Design the carrier for the wheels at both ends of a robot's lift belt; one design serves top and bottom, 800 a year. Measure from the shaft's axis and from the flat aluminium web behind it.

The 10 mm shaft stands square to the web and turns in two flanged bearings, 22 mm outside and 6 wide, flange 25 × 1.5. Between them sits a pulley, 30.3 mm over its flanges and 24 long with its hub. The belt's middle is 20.5 mm from the web. At peak each of the belt's two runs pulls with 340 N toward the other wheel. The shaft's head ends 0.5 mm before the web. At the bottom the shaft runs on through the front bearing and carries the motor stage's wheel, 65 mm from the web, whose belt pulls sideways with 142 N at peak.

Two M5 screws come through the web, 14 mm apart and 26 mm from the axis, on the side away from the belt. On that side the base plate lies 33 mm from the axis. Rail blocks pass 20 mm to one side, and an idler passes 53 mm in front of the web. At the bottom the lift motor's round case stands on the rail's side, 18.9 mm from the axis, and comes as near as 16.4 mm when it is slid over to take its belt.

Both runs together load the shaft with 680 N. That calls for a cheek on each side of the pulley and two bores in line, so the yoke is milled from 6061 bar and both seats are bored in one pass, at 21.98 mm for a press fit. The cheeks are 7 mm thick and 33.5 mm apart. A 14 mm bridge joins them and takes the M5 threads.

The belt pulls 20.5 mm from the web, which tips the yoke with 680 × 20.5 = 13.9 N m. A heel on the rear cheek bears on the web, 42 mm from the screws, so they share 330 N. Without it the yoke would pivot on the bridge's edge, 7 mm away, and they would share 2 kN. At the bottom the motor stage's belt also turns the yoke sideways, with 142 × 65 = 9.2 N m. It pivots on its side edge, 23 mm from the farther screw, which takes up to 400 N more. A tightened M5 screw of class 8.8 clamps with about 7 kN, so the joint stays shut. Between heel and bridge the cheek stands 3.5 mm off the web, for the bearing's flange and the shaft's head.

At 32 mm wide it clears the rail blocks by 4 mm and the lift motor by 2.9 mm, or by 0.4 mm while the motor is slid over. The front bearing's flange ends 52.5 mm from the web.

CAD program (CadQuery, mm):

```python
"""Pulley yoke. The shaft lies along y through x = z = 0; the bridge is below it. A heel on the rear cheek takes the belt's moment off the screws."""

import cadquery as cq

PITCH = {2: 0.4, 2.5: 0.45, 3: 0.5, 4: 0.7, 5: 0.8, 6: 1, 7: 0.75, 8: 1.25}
BASE_T = 10
WEB_Y = 147
DRIVE_Z = 43
YOKE_W, YOKE_FRONT, YOKE_REAR, YOKE_CHEEK, YOKE_NOSE, YOKE_BRIDGE, YOKE_SCREWS = 32, 96, 143.5, 7, 18, 14, 14
YOKE_HEEL = 4.5
YOKE_BACK = DRIVE_Z - BASE_T
YOKE_BEARING = (10, 22, 6)
YOKE_SEAT = YOKE_BEARING[1] - 0.02  # N7


def tap(body, plane, size, depth):
    """Blind threads, with their tap drill running on."""
    return (
        body.copyWorkplane(plane)
        .rarray(1, YOKE_SCREWS, 1, 2)
        .cboreHole(size - PITCH[size], size, depth, depth + 2 * PITCH[size])
    )


YOKE_SCREW_Z = YOKE_BACK - YOKE_BRIDGE / 2

bridge = YOKE_BRIDGE - YOKE_BACK
outline = [
    (YOKE_FRONT, -YOKE_BACK),
    (WEB_Y, -YOKE_BACK),
    (WEB_Y, bridge),
    (YOKE_REAR, bridge),
    (YOKE_REAR, YOKE_NOSE - YOKE_HEEL),
    (WEB_Y, YOKE_NOSE - YOKE_HEEL),
    (WEB_Y, YOKE_NOSE),
    (YOKE_REAR - YOKE_CHEEK, YOKE_NOSE),
    (YOKE_REAR - YOKE_CHEEK, bridge),
    (YOKE_FRONT + YOKE_CHEEK, bridge),
    (YOKE_FRONT + YOKE_CHEEK, YOKE_NOSE),
    (YOKE_FRONT, YOKE_NOSE),
]
yoke = (
    cq.Workplane("YZ")
    .polyline(outline)
    .close()
    .extrude(YOKE_W / 2, both=True)
    .edges("|X")
    .edges(
        cq.selectors.BoxSelector(
            (-1, YOKE_FRONT + YOKE_CHEEK - 1, bridge - 1),
            (1, YOKE_REAR - YOKE_CHEEK + 1, bridge + 1),
        )
    )
    .fillet(4.5)
)

# The bearing seats, with a lead-in at each end
seat, lead_in = YOKE_SEAT / 2, 0.3
bore = (
    cq.Workplane("XY")
    .polyline([
        (0, YOKE_FRONT),
        (seat + lead_in, YOKE_FRONT),
        (seat, YOKE_FRONT + lead_in),
        (seat, YOKE_REAR - lead_in),
        (seat + lead_in, YOKE_REAR),
        (0, YOKE_REAR),
    ])
    .close()
    .revolve(360, (0, 0), (0, 1))
)
yoke = yoke.cut(bore)
yoke = tap(yoke, cq.Workplane("ZX", origin=(0, WEB_Y, -YOKE_SCREW_Z)), 5, 15)

result = yoke
```
